A truck's hand tiller may swivel only 90° to each side. Please design the fixed stop for one side; two go on each truck, 120 a year.

The datum is the top of the steel plate below the tiller, on the swivel axis. A tab turns with the tiller: 10 mm thick, underside 115 mm above the plate, 30 mm wide, reaching 102 mm out. At the end of its swing it points along y, and its leading flank lies at x = 15. The stop must meet that flank about 93 mm out. A fixed bearing housing takes up a radius of 77 mm at the plate.

The operator can pull with 300 N at a lever of 500 mm. It stands under a cover, in the dry.

The pull becomes 300 N x 500 mm / 93 mm = 1.6 kN on the stop, about 120 mm above the plate. That is 194 N m at its foot.

A plain round post takes this from any direction and needs no alignment when it is welded on. I saw it from 30 mm S355 bar: 194 N m / 2,650 mm³ = 73 MPa at the root. A 20 mm bar would see about 245 MPa, too much beside a weld.

With its centre at x = 30, the post's flank lies at x = 15, where the tab arrives. It also stands 5.7 mm clear of the bearing housing. The length of 125 mm ends level with the top of the tab, so the tab's full thickness makes contact. Two saw cuts and paint finish it.

CAD program (build123d, mm):

```python
"""Swivel stop. The origin is the centre of its foot, which stands on the plate at x = 30 and 93 out along y from the swivel axis; z points up."""

from build123d import *

TILLER_PLATE_TOP = 800
SPINDLE_TOP = 937
SPINDLE_FLANGE = 12
SWIVEL_T = 10
SWIVEL_STOP_D = 30
SWIVEL_Z = SPINDLE_TOP - SPINDLE_FLANGE - SWIVEL_T


def rod(d, z0, z1, at=((0, 0),), on=Location(), mode=Mode.ADD):
    with Locations(*[on * Pos(u, v, (z0 + z1) / 2) for u, v in at]):
        Cylinder(d / 2, abs(z1 - z0), mode=mode)


with BuildPart() as post:
    rod(SWIVEL_STOP_D, 0, SWIVEL_Z + SWIVEL_T - TILLER_PLATE_TOP)

result = post.part
```
